A delivery robot's forward depth camera has to be held from behind, on two optics carriers that meet at the middle. The camera weighs 115 g and is 124 mm wide and 29 mm high. Taking the centre of its back as datum, it has M4 threads 47.5 mm to each side and a USB-C socket in the middle, whose plug must pass. The carriers end in four posts, 9 mm across and level with the camera's back, at 30 mm to each side and 26 mm above and below; they take 2.9 mm tapping screws. Neighbouring cameras leave 160 mm of width. Shocks reach 3 g, in a humid enclosure, and 100 are needed a year.

Camera back and post ends lie in one plane, so a flat plate is enough and no bend is needed. I laser-cut it from 2 mm 5052 aluminium, tumble it and coat it black.

The load is tiny: 0.115 kg at 3 g is 3.4 N. The hole pattern sets the size instead. At 112 × 64 mm the plate leaves 8.5 mm from the camera screws' centres to the ends, and 6 mm from the post screws' centres to the long edges. The corners are rounded to 10 mm.

A window of 40 × 24 mm in the middle lets the USB plug through, and 25 mm of metal remains between it and each camera screw hole.

The camera holes are 4.5 mm and the post holes 3.8 mm, so the screws have play to take up small errors between the two carriers. Once tightened, the plate also ties the carriers together across their joint.

The model, in FreeCAD:

```python
"""Camera plate. The centre of the camera's back lies at x = -286, y = 0, z = 561; x points to the rear and z up."""

import FreeCAD as App
import Part
from FreeCAD import Vector

AFT = Vector(1, 0, 0)
SIDES = (-1, 1)
CLEAR = {3: 3.4, 4: 4.5, 5: 5.5, 6: 6.6, 8: 9}
VISOR_Z = 561
DEPTH_CAM_X, DEPTH_CAM, DEPTH_CAM_HOLES = -312, (26, 124, 29), 47.5
STRAP_X, STRAP_T = DEPTH_CAM_X + DEPTH_CAM[0], 2
STRAP_POSTS = [(s * 30, VISOR_Z + k * 26) for s in SIDES for k in SIDES]


def holes(d, depth, starts, along):
    return [Part.makeCylinder(d / 2, depth, Vector(*p), along) for p in starts]


def pad(x, t, w, h, r, at=(0, 0)):
    box = Part.makeBox(t, w, h, Vector(x, at[0] - w / 2, at[1] - h / 2))
    corners = [e for e in box.Edges if abs(e.Vertexes[0].X - e.Vertexes[1].X) > t / 2]
    return box.makeFillet(r, corners)


plate = pad(STRAP_X, STRAP_T, 112, 64, 10, (0, VISOR_Z))
cuts = [pad(STRAP_X, STRAP_T, 40, 24, 6, (0, VISOR_Z))]
cuts += holes(3.8, STRAP_T, [(STRAP_X, y, z) for y, z in STRAP_POSTS], AFT)
cuts += holes(CLEAR[4], STRAP_T, [(STRAP_X, s * DEPTH_CAM_HOLES, VISOR_Z) for s in SIDES], AFT)

result = plate.cut(cuts)
Part.show(result)
```
